This piece carries a robot's waist and houses its leads. Datum: waist axis, floor z = 0, +y front, angles from +x.

- Floor: M16 at x, y ±176; lifting eyes M12.
- Waist reducer: output faces down at z = 211; rim 133 H7, 5 deep; 12 M10 on 105, with a bonded seal 16 across under each head; 8 mm dowel between two bolts; O-ring 120 x 3; central grease port M8 x 1, fed by an 8 mm tube from the rear.
- Turret: disc 376 across, underside z = 249. Its stop pin, 30 across, hangs at radius 116 to z = 197; catch it 167° either way from the front, at 12 kN.
- Leads: trough to radius 167, on M4 at radius 121 (±45°, 135°, 225°); clips on M6 at radius 123 (-58°, -66°); earth M6.
- Connector plate: 216 x 159, at y = -282; M5 at x ±100, z 12 and 155.

2100 N m bending, 1400 twisting. 300 a year.

Two bodies share one casting: a pedestal that takes the load, and a drum round it that makes the cable room. Grey iron suits it, since weight at the floor does no harm, and sand casting with two cores gives both rooms at once.

The pedestal is a cone with a wall of about 10 mm. Near its top, at a mean radius of 79, 2100 N m makes 2100000 / (π × 79² × 10) = 11 MPa. Its top is 22 mm thick under the bolts and 12 mm in the middle, and it closes off the reducer's grease. The bolts go in from below.

From the pedestal the load goes out through the 12 mm floor to the feet. The drum above them mainly covers, so 6 mm will do. A rib 22 mm thick on the pedestal's rear catches the pin: half of it and half the sleeve make 26 mm at radius 116, or 13° short of straight back.

Soles, rim, pedestal top and box face carry 3 mm of stock for milling.

The part in FreeCAD (millimetres):

```python
"""Base."""

import math
import FreeCAD as App
import Part
from FreeCAD import Vector

STOCK = 3  # left on the faces of a casting that are machined
LEAD = 0.8  # lead-in chamfer of pilots and seats
EDGE_ROUND = 1
PITCH = {3: 0.5, 4: 0.7, 5: 0.8, 6: 1, 8: 1.25, 10: 1.5, 12: 1.75, 16: 2}
CLEARANCE = {3: 3.4, 4: 4.5, 5: 5.5, 6: 6.6, 8: 9, 10: 11, 16: 17.5}
X, Y, Z = Vector(1, 0, 0), Vector(0, 1, 0), Vector(0, 0, 1)
FRONT, DOWN = Vector(0, -1, 0), Vector(0, 0, -1)
PLAN = (X, Y, Z)  # sketched in x and y, drawn out along +z
SIDE = (Y, Z, X)  # sketched in y and z, drawn out along +x
REAR = (X, Z, FRONT)  # sketched in x and z, drawn out along -y


def polar(radius, angle):
    return radius * math.cos(math.radians(angle)), radius * math.sin(math.radians(angle))


def slope(angle):
    return math.tan(math.radians(angle))


def bisect(before, point, after):
    """Half the angle at a corner, and the way into it."""
    a, b = (before - point).normalize(), (after - point).normalize()
    return a.getAngle(b) / 2, (a + b).normalize()


def outline(corners, plane=PLAN, level=0):
    """A wire through corners (u, v), or (u, v, radius) where one is rounded."""
    right, up, normal = plane
    points = [right * c[0] + up * c[1] + normal * level for c in corners]
    turns = []
    for k, (corner, point) in enumerate(zip(corners, points)):
        if len(corner) == 2:
            turns.append([point])
            continue
        radius = corner[2]
        before, after = points[k - 1], points[(k + 1) % len(points)]
        half, inward = bisect(before, point, after)
        reach = radius / math.tan(half)
        turns.append([
            point + (before - point).normalize() * reach,
            point + inward * (radius / math.sin(half) - radius),
            point + (after - point).normalize() * reach,
        ])
    edges = []
    for k, turn in enumerate(turns):
        last = turns[k - 1][-1]
        if (turn[0] - last).Length > 1e-6:
            edges.append(Part.LineSegment(last, turn[0]).toShape())
        if len(turn) == 3:
            edges.append(Part.Arc(*turn).toShape())
    return Part.Wire(edges)


def inset(corners, distance):
    """The corners of a convex outline, moved in with their radii."""
    points = [Vector(c[0], c[1], 0) for c in corners]
    moved = []
    for k, (corner, point) in enumerate(zip(corners, points)):
        half, inward = bisect(points[k - 1], point, points[(k + 1) % len(points)])
        p = point + inward * (distance / math.sin(half))
        moved.append((p.x, p.y, *(r - distance for r in corner[2:])))
    return moved


def oblong(u0, u1, v0, v1, *radius):
    return [(u0, v0, *radius), (u1, v0, *radius), (u1, v1, *radius), (u0, v1, *radius)]


def prism(corners, start, end, plane=PLAN):
    return Part.Face(outline(corners, plane, start)).extrude(plane[2] * (end - start))


def spun(corners):
    """Corners (radius, height) revolved about the z axis, from the -y side."""
    return Part.Face(outline(corners, (FRONT, Z, X))).revolve(Vector(), Z, 360)


def sector(corners, start, end):
    """Corners (radius, height) revolved about the z axis between two angles."""
    face = Part.Face(outline(corners, REAR)).rotated(Vector(), Z, start)
    return face.revolve(Vector(), Z, end - start)


def bolt_circle(count, d, level=0, start=0):
    return [Vector(*polar(d / 2, start + 360 * k / count), level) for k in range(count)]


def four(u, v, level=0):
    return [Vector(a * u, b * v, level) for a, b in ((1, 1), (-1, 1), (-1, -1), (1, -1))]


def seat(at, way, d, height):
    """A round cut: the middle of its floor, the way that it opens, its diameter and height."""
    return [Part.makeCylinder(d / 2, height, at, way)]


def holes(mouths, way, d, depth):
    """Holes from their mouths against the way that they open."""
    return [Part.makeCylinder(d / 2, depth, mouth, way * -1) for mouth in mouths]


def tapped(mouths, way, size, length, through=False):
    """Tapped holes stand at the major diameter for the length of the thread."""
    thread = holes(mouths, way, size, length)
    if through:
        return thread
    return thread + holes(mouths, way, size - PITCH[size], length + 3 * PITCH[size])


def clear(mouths, way, size, depth):
    return holes(mouths, way, CLEARANCE[size], depth)


def sunk(floors, way, d, height):
    """Counterbores and spot faces, from their floors."""
    return [Part.makeCylinder(d / 2, height, floor, way) for floor in floors]


# two-stage cycloidal reducer, size 60N, at J1 and J2
OUTPUT_D = 133
OUTPUT_BOLTS = (12, 105, 10)  # count, circle, size
FACE_SEAL = 120  # bore of the O-ring between output and link
OUTPUT_PILOT = 5
DOWEL, DOWEL_HOLE = (8, 20), 8.2  # it only clocks a cycloidal output, and the floor of its hole keeps it in
FACE_GROOVE = (4, 2.3)
SEAL_WASHER = (10.7, 16, 1.5)
GREASE_PLUG = 8
EARTH_SCREW, SPOT_D = 6, 28

FOOT_BOLT, FOOT_PIN, FOOT_JACK, FOOT_T, FOOT_TOP = 176, 139, 220, 19, 20.6
FOOT = [(158, 46), (248, 146, 14), (178, 213, 14), (93, 151), (100, 90)]
FOOT_COVES = ((23, 55), (23, 46))  # degrees off the x axis over which the front and the rear feet blend into the drum
DRUM_R, DRUM_H, DRUM_WALL, FLOOR_T = 177, 247, 6, 12
BAND_R, BAND_ANGLE = 188, 46  # the rear quarter of the drum stands out
BAND_WALL, BAND_HOLLOW = 8, 27  # over the box it is cored out, so many degrees each way; its solid ends feed the floor
BOX_W, BOX_H, BOX_Y, BOX_WALL = 220, 166, -282, 8
BOX_SCREW_X, BOX_SCREW_Z = 100, (12, 155)
J1_OUTPUT_Z = 211
PEDESTAL_R, PEDESTAL_T, PEDESTAL_WEB = (104, 80), 22, (80, 12)
PEDESTAL_BORE = (97, 73)  # radii of its core, which leaves a wall of 10
PEDESTAL_TOP = J1_OUTPUT_Z + OUTPUT_PILOT
STOP_R, STOP_BRACKET = 116, (22, 127, 199)  # the pin's radius; the bracket's thickness, reach and lower edge
CLAMP_R = 146
CLAMP_ANGLES = (-66, -58)  # two P-clips hold the end of the leads' loop
CLIP_BORE, CLIP_WALL, CLIP_SCREW = 28, 3, 6  # rubber-lined P-clip, DIN 3016
LINER_R = (115, 165.5)


def base_skin():
    low, high = -STOCK, DRUM_H + STOCK
    flare = (high - low) * slope(1.05)
    band = Part.makeCone(BAND_R + flare, BAND_R, high - low, Vector(0, 0, low))
    edge = polar(300, -90 + BAND_ANGLE)
    y = 2 * flare
    quarter = Part.Face(outline([(0, y), (edge[0], edge[1] + y), (0, y - 420), (-edge[0], edge[1] + y)], PLAN, low))
    band = band.common(quarter.extrude(Vector(0, -y, high - low)))
    drum = spun([(0, low), (DRUM_R + flare, low), (DRUM_R, high), (0, high)])
    skin = band.fuse(drum).removeSplitter()

    half, foot = BOX_W / 2, BOX_W / 2 + BOX_H * slope(1.05)
    box = prism([(-foot, low), (foot, low), (half, BOX_H, 9), (-half, BOX_H, 9)], 100, STOCK - BOX_Y, REAR)
    rim = [e for e in box.Edges if e.CenterOfMass.y < BOX_Y - STOCK + 0.01 and e.CenterOfMass.z > 0]
    box = box.makeChamfer(STOCK + EDGE_ROUND, rim)  # the cast bevel outlasts the facing
    skin = skin.fuse(box).removeSplitter()
    joint = []
    for e in skin.Edges:
        p = e.CenterOfMass
        if 20 < p.z < BOX_H + 1 and abs(p.x) < foot + 1 and -200 < p.y < -140:
            joint.append(e)
    skin = skin.makeFillet(9, joint)

    wall = DRUM_R + flare * (high - FOOT_TOP) / (high - low)
    rise = 6 / slope((90 + 1.05) / 2) * math.cos(math.radians(1.05))  # the cove's round ends here on the drum
    cove = [
        (wall - 2, FOOT_TOP - 1),
        (wall + 7, FOOT_TOP - 1),
        (wall + 7, FOOT_TOP),
        (wall, FOOT_TOP, 6),
        (wall - rise * slope(1.05), FOOT_TOP + rise),
        (wall - 2, FOOT_TOP + rise),
    ]
    for sx, sy in ((1, 1), (-1, 1), (-1, -1), (1, -1)):
        plan = [(sx * u, sy * v, *r) for u, v, *r in FOOT]
        top = inset(plan, (FOOT_TOP - low) * slope(2))
        foot = Part.makeLoft([outline(plan, PLAN, low), outline(top, PLAN, FOOT_TOP)], True, True)
        foot = foot.makeFillet(2.5, [e for e in foot.Edges if e.CenterOfMass.z > FOOT_TOP - 0.01])
        skin = skin.fuse(foot).removeSplitter()
        start, end = sorted(sy * (90 - sx * (90 - angle)) for angle in FOOT_COVES[sy < 0])
        skin = skin.fuse(sector(cove, start, end)).removeSplitter()
    return skin


def base_rooms():
    """The cable room round the pedestal with the connector box, and the inside of the pedestal."""
    inside, top = DRUM_R - DRUM_WALL, PEDESTAL_TOP + STOCK
    half, low, high = BOX_W / 2 - BOX_WALL, FLOOR_T, BOX_H - BOX_WALL
    ring = spun([(PEDESTAL_R[0], FLOOR_T, 10), (inside + 4, FLOOR_T, 5), (inside, DRUM_H + 10), (0, DRUM_H + 10), (0, top), (PEDESTAL_R[1], top, 3)])
    hollow = [(inside - 10, FLOOR_T), (BAND_R - BAND_WALL + 4, FLOOR_T, 5), (BAND_R - BAND_WALL, DRUM_H + STOCK), (inside - 10, DRUM_H + STOCK)]
    ring = ring.fuse(sector(hollow, -90 - BAND_HOLLOW, -90 + BAND_HOLLOW)).removeSplitter()
    thick, reach, edge = STOP_BRACKET
    flank = [(34, -70), (thick / 2, 18 - STOP_R, 12), (thick / 2, -reach - 5)]
    bracket = prism([*flank, *((-x, *rest) for x, *rest in flank[::-1])], 100, top)
    bracket = bracket.common(prism([(-70, 130), (-reach, edge, 4), (-reach, top), (-70, top)], -40, 40, SIDE))
    ring = ring.cut(bracket).removeSplitter()
    ring = ring.fuse(prism(oblong(-half, half, low, high, 26), 140, 10 - BOX_Y, REAR)).removeSplitter()

    under, web = J1_OUTPUT_Z - PEDESTAL_T - STOCK, J1_OUTPUT_Z - PEDESTAL_WEB[1]
    pedestal = spun([(0, -10), (PEDESTAL_BORE[0], -10), (PEDESTAL_BORE[1], under, 5), (PEDESTAL_WEB[0] / 2, under), (PEDESTAL_WEB[0] / 2 - 3, web, 4), (0, web)])
    return ring, pedestal


FOOT_BOLTS = four(FOOT_BOLT, FOOT_BOLT, FOOT_T)
FOOT_HOLES = clear(FOOT_BOLTS, Z, 16, FOOT_T)
FOOT_SPOTS = sunk(FOOT_BOLTS, Z, SPOT_D, 2)
FOOT_PINS = holes(four(FOOT_BOLT, FOOT_PIN, FOOT_TOP), Z, 12, FOOT_TOP)
FOOT_EYES = tapped(four(FOOT_JACK, FOOT_PIN, FOOT_TOP), Z, 12, FOOT_TOP, True)  # for lifting eyes and jacking screws
BASE_SOLE = seat(Vector(), DOWN, 700, STOCK)
BASE_RIM = seat(Z * DRUM_H, Z, 400, STOCK)
PEDESTAL_FACE = seat(Z * PEDESTAL_TOP, Z, 2 * STOP_R + 36, STOCK)

# pilot, O-ring groove, bolt holes, their spot faces, dowel hole and grease port for the output of J1
count, circle, size = OUTPUT_BOLTS
pilot_r = OUTPUT_D / 2
PEDESTAL_PILOT = [spun([(0, J1_OUTPUT_Z), (pilot_r, J1_OUTPUT_Z), (pilot_r, PEDESTAL_TOP - LEAD), (pilot_r + LEAD, PEDESTAL_TOP), (0, PEDESTAL_TOP)])]
PEDESTAL_GROOVE = [spun(oblong(FACE_SEAL / 2, FACE_SEAL / 2 + FACE_GROOVE[0], J1_OUTPUT_Z - FACE_GROOVE[1], J1_OUTPUT_Z))]
PEDESTAL_HOLES = clear(bolt_circle(count, circle, J1_OUTPUT_Z), Z, size, PEDESTAL_T)
PEDESTAL_SPOTS = sunk(bolt_circle(count, circle, J1_OUTPUT_Z - PEDESTAL_T), DOWN, SEAL_WASHER[1] + 2, STOCK)
PEDESTAL_DOWEL = holes(bolt_circle(1, circle, J1_OUTPUT_Z, -180 / count), Z, DOWEL_HOLE, DOWEL[1] / 2 + 2)
PEDESTAL_PORT = holes([Z * (J1_OUTPUT_Z - PEDESTAL_WEB[1])], DOWN, GREASE_PLUG, PEDESTAL_WEB[1])

EARTH_PLACE = [Vector(*polar(CLAMP_R, -100), FLOOR_T - 2)]
BASE_EARTH = tapped(EARTH_PLACE, Z, EARTH_SCREW, FLOOR_T - 2, True)
BASE_EARTH_SPOT = sunk(EARTH_PLACE, Z, SPOT_D, 3)
clamp_screw_r = CLAMP_R - (CLIP_BORE / 2 + CLIP_WALL + CLIP_SCREW)
FLOOR_THREADS = tapped([Vector(*polar(clamp_screw_r, a), FLOOR_T) for a in CLAMP_ANGLES], Z, CLIP_SCREW, FLOOR_T, True)
LINER_THREADS = tapped([Vector(*polar(LINER_R[0] + 6, a), FLOOR_T) for a in (-45, 45, 135, 225)], Z, 4, FLOOR_T, True)
GREASE_TUBE_WAY = holes([Vector(-30, -102, 30)], FRONT, 12, 22)
# a notch in the rim; at the axis's zero it lines up with its neighbour's
BASE_MARK = [spun(oblong(0, 1.5, DRUM_H - 5, DRUM_H)).translated(Vector(0, -BAND_R, 0))]
BOX_FACE = seat(Vector(0, BOX_Y, BOX_H / 2), FRONT, 320, STOCK)
BOX_SCREWS = tapped([Vector(s * BOX_SCREW_X, BOX_Y, z) for s in (-1, 1) for z in BOX_SCREW_Z], FRONT, 5, 12)

base = base_skin()
for room in base_rooms():
    base = base.cut(room)
base = base.removeSplitter()

for feature in (
    BASE_SOLE, BASE_RIM, PEDESTAL_FACE, PEDESTAL_PILOT, PEDESTAL_GROOVE, PEDESTAL_HOLES,
    PEDESTAL_SPOTS, PEDESTAL_DOWEL, PEDESTAL_PORT, GREASE_TUBE_WAY,
    FOOT_SPOTS, FOOT_HOLES, FOOT_PINS, FOOT_EYES, BASE_EARTH_SPOT, BASE_EARTH,
    FLOOR_THREADS, LINER_THREADS, BOX_FACE, BOX_SCREWS, BASE_MARK,
):
    base = base.cut(feature)

result = base.removeSplitter()
Part.show(result)
```
